This piece is the base of a humanoid's head: it carries a lidar and ties the head's other pieces together. Datum: the neck's turning axis, and the plane on top of the two neck arms. x runs to the robot's left.

- Neck arms, below: two M4 threads 19 mm behind the axis, at x = -5 and 11; one M3 thread at x = -26.5, 9.8 behind, with a 3 mm dowel at x = -26.5, 2 ahead.
- Lidar, above: 109 mm across, 0.87 kg, centre 42 mm ahead; four M4 threads on an 80 mm circle in its base. Its window starts 22 mm above its base and must stay clear.
- Jaw, hung below: M4 inserts at x = ±38, 14 behind.
- Helmet: two M3 screws from the rear at x = ±12, on an upright face 51 behind, 4.6 above the plane. Its lip, 44 wide, lies on top of this piece from 43 behind, 8 above the plane.
- Three leads of up to 4 mm pass up about 35 mm behind the axis.
- The head nods and turns at 180°/s. Indoors. 20 a year.

Four neighbours meet here from below, above and behind, so one milled plate sets them all to each other. 6061 is enough for a 0.87 kg lidar.

The plate is 8 mm thick. This gives the helmet's M3 threads enough metal in the rear edge, and lets the lidar's screws be countersunk underneath, clear of the jaw. The outline is a 120 mm disc under the lidar that tapers to 50 mm at the back.

A low rim round the lidar's front, 8 mm high, is bored to 109.4 mm and sets the lidar in place within 0.2 mm forward and sideways, and 0.5 mm backward, before its screws go in. Two side posts stand 17 mm high, 5 mm short of the window. They jut 6 mm out of the disc, and the four upright inner corners there have a radius of 3 mm, since no cutter can leave them sharp.

A 66 mm hole under the lidar takes out weight, and a 14 mm hole behind it passes the leads. The neck arm's dowel has a close hole; the screws have clearance. Pocket and rim are cut from above, and the countersinks from below.

CAD program (CadQuery, mm):

```python
"""Lidar tray.

x is the robot's left, the front is -y, z is up. The neck's turning axis is at x = y = 0,
and the plane on top of the neck arms at z = 1468.
"""

import cadquery as cq

PITCH = {2: 0.4, 2.5: 0.45, 3: 0.5, 4: 0.7, 5: 0.8, 6: 1.0, 8: 1.25}
CORE = {2: 1.6, 2.5: 2.05, 3: 2.5, 4: 3.3, 5: 4.2, 6: 5.0, 8: 6.8}
CLEAR = {2: 2.4, 2.5: 2.9, 3: 3.4, 4: 4.5, 5: 5.5, 6: 6.6, 8: 9}
TIGHT = 0.02  # added to the dowel's hole, so that the plate slips over the pin

NECK_SERVO = (28.5, 46.5, 34)
NECK_UPRIGHT = (-NECK_SERVO[2] / 2 - 6, -NECK_SERVO[2] / 2)
IDLER = (NECK_UPRIGHT[0] - 6.5, NECK_UPRIGHT[0] - 0.5)
IDLER_SCREW, IDLER_DOWEL = ((sum(IDLER) / 2, y) for y in (9.8, -2))
HEAD_TRAY = (1468, 1476)
HEAD_SCREWS = [(-5, 19), (11, 19)]
JAW_SCREWS = [(x, 14) for x in (-38, 38)]
TRAY_BACK = 51
LIDAR = (109, 81)
LIDAR_Y = -42
LIDAR_BOLTS = (4, 4, 80)  # m, count, pcd

low, high = HEAD_TRAY


def upright_edges(body, xs, ys):
    """The upright edges of a body within a range of x and y."""
    box = cq.selectors.BoxSelector((xs[0], ys[0], low - 1), (xs[1], ys[1], high + 20))
    return body.edges("|Z").edges(box)


def posts(zs):
    return (
        cq.Workplane("XY", origin=(0, LIDAR_Y, zs[0]))
        .pushPoints([(-60.75, 0), (60.75, 0)])
        .rect(10.5, 16)
        .extrude(zs[1] - zs[0])
        .edges("|Z")
        .fillet(2)
    )


plate = (
    cq.Workplane("XY", origin=(0, 0, low))
    .polyline([(50, -20), (46, 20), (25, TRAY_BACK), (-25, TRAY_BACK), (-46, 20), (-50, -20)])
    .close()
    .extrude(high + 8 - low)
)
plate = upright_edges(plate, (-50, 50), (15, 25)).fillet(10)
plate = upright_edges(plate, (-30, 30), (TRAY_BACK - 1, TRAY_BACK + 1)).fillet(8)
plate = plate.union(cq.Workplane("XY", origin=(0, LIDAR_Y, low)).circle(60).extrude(high + 8 - low))
plate = upright_edges(plate, (-60, 60), (-12, -3)).fillet(6)

plate = plate.union(posts((low, high + 8)))
# room for the cutter where the posts leave the disc
plate = upright_edges(plate, (-61, 61), (LIDAR_Y - 9, LIDAR_Y + 9)).fillet(3)

# the rim stands only around the front of the lidar
plate = plate.cut(cq.Workplane("XY", origin=(0, 20, high)).box(140, 80, 20, centered=(True, True, False)))
plate = plate.union(posts((high + 8, high + 17)))
plate = plate.cut(cq.Workplane("XY", origin=(0, LIDAR_Y, high)).circle((LIDAR[0] + 0.4) / 2).extrude(17))

m, count, pcd = LIDAR_BOLTS
plate = (
    plate.faces("<Z")
    .workplane(origin=(0, LIDAR_Y, low))
    .polarArray(pcd / 2, 180 / count, 360, count)
    .cskHole(CLEAR[m], 2.24 * m, 90)  # ISO 10642
)

# the helmet's tapped holes
plate = (
    plate.copyWorkplane(cq.Workplane("ZX", origin=(0, TRAY_BACK, low + 4.6)))
    .pushPoints([(0, -12), (0, 12)])
    .cboreHole(CORE[3], 3, 7.5, 7.5 + 2 * PITCH[3])
)

top = cq.Workplane("XY", origin=(0, 0, high))
plate = plate.copyWorkplane(top).pushPoints(HEAD_SCREWS + JAW_SCREWS).hole(CLEAR[4])
plate = plate.copyWorkplane(top).pushPoints([IDLER_SCREW]).hole(CLEAR[3])
plate = plate.copyWorkplane(top).pushPoints([IDLER_DOWEL]).hole(3 + TIGHT)
plate = plate.copyWorkplane(top).pushPoints([(0, LIDAR_Y)]).hole(66)
plate = plate.copyWorkplane(top).pushPoints([(0, 35)]).hole(14)  # the cables' way

result = plate
```
